An antenna with an M12 stud, 12 mm long, screws onto the top of a square steel post, 30 mm wide with a 1.5 mm wall. Something must close the post and hold the stud.

Requirements:
- It is welded to the post's end all round.
- The antenna seats flat on top. Its rubber boot, 43 mm across inside, hangs 10 mm below that seat and must slip over the part and clear the weld.
- A branch may pull with 200 N, 55 mm above the seat.
- The antenna gets changed in the field, so the thread must be sound after welding.
- Outdoors, in all weather.
- One per vehicle, 150 vehicles a year.

The part is a small thick plate: 30 x 30 x 12 mm, laser-cut from S235 so that it welds to the post. It matches the post's outline, and its corners are rounded to 3 mm. Across the corners it measures 40 mm, so the 43 mm boot slips over it.

The thickness does two jobs. It gives the M12 stud thread over its full 12 mm, to hold the 200 x 0.055 = 11 Nm that a branch can put on it. It also leaves 2 mm below the boot's edge, so the weld stays clear of the rubber.

The thread goes right through, which is simpler to tap than a blind hole. It is tapped after welding, so that heat and spatter can't spoil it.

The model, in CadQuery:

```python
"""Mast cap."""

import cadquery as cq

MAST_SIZE, MAST_CAP_T, ANTENNA_THREAD = 30, 12, 12
corner = 3

result = (
    cq.Workplane("XY")
    .rect(MAST_SIZE, MAST_SIZE)
    .extrude(MAST_CAP_T)
    .edges("|Z")
    .fillet(corner)
    .faces(">Z")
    .workplane()
    .hole(ANTENNA_THREAD)
)
```
